- This part roofs a chip conveyor's casing inside a machine tool's tunnel, between the collar at the tunnel mouth and the neck before the infeed.
- Datum: heights from the casing's underside, lengths from the collar's tail face.
- Side plates: mild steel, 3 thick, outer faces 593 apart, top edges 139 high.
- Collar at 0: its opening is 593 wide and 189 high.
- Neck at 738: a folded cover of 2 mm sheet, 597 wide outside, with its top 191 high. The two must run on flush.
- Below, the belt's moving side walls reach 130 high. Chips ride between them and may stand proud.
- Tunnel: 640 wide, 265 high.
- Coolant splashes on it from above and must not run into the casing. No chips are dropped on it directly.
- 200 a year, from a sheet-metal shop.

The part has to close a 593 wide trough over a length of 738 and shed splashed coolant outward. One channel of 2 mm S235 does this. It is laser-cut and folded twice, with an inside radius of 2, and it welds to the mild steel casing.

- **Sides outside the plates.** The hood is 597 wide outside and 593 inside, so it fits over the side plates. Its edges end 116 high, which gives a lap of 139 - 116 = 23. Coolant from the roof then drips off outside the casing.
- **Height.** The roof's underside is 189 high, level with the collar's opening. That leaves 189 - 130 = 59 over the belt's side walls for chips that stand up.
- **Ends.** Both are cut square. One butts against the collar's face around its opening, and the other meets the neck, which has the same width and top.

The part in OpenSCAD (millimetres):

```openscad
// Rear hood. x runs from the collar's tail face; z = 0 is the roof's top, 191 above the casing's underside.
// COLLAR_X and NECK_X are measured from the casing's discharge end.

$fn = 96;

SHEET = 2;
WIDTH = 597;
HEIGHT = 191;
SEAM_Z = 116;
COLLAR_X = 990;
COLLAR_T = 5;
NECK_X = 1733;

length = NECK_X - COLLAR_X - COLLAR_T;
edge_z = SEAM_Z;
eps = 0.01;

// Upright outline from bottom to top, with its two upper corners rounded.
module arch(width, bottom, top, r) {
    hull() {
        translate([-width / 2, bottom])
            square([width, top - r - bottom]);
        for (side = [-1, 1])
            translate([side * (width / 2 - r), top - r])
                circle(r);
    }
}

// Section of the folded sheet, open at the bottom; r is the inside radius of its bends.
module folded(width, bottom, t, r) {
    difference() {
        arch(width, bottom, 0, r + t);
        arch(width - 2 * t, bottom - eps, -t, r);
    }
}

module cover() {
    rotate([90, 0, 90])
        linear_extrude(length)
            folded(WIDTH, edge_z - HEIGHT, SHEET, SHEET);
}

cover();
```
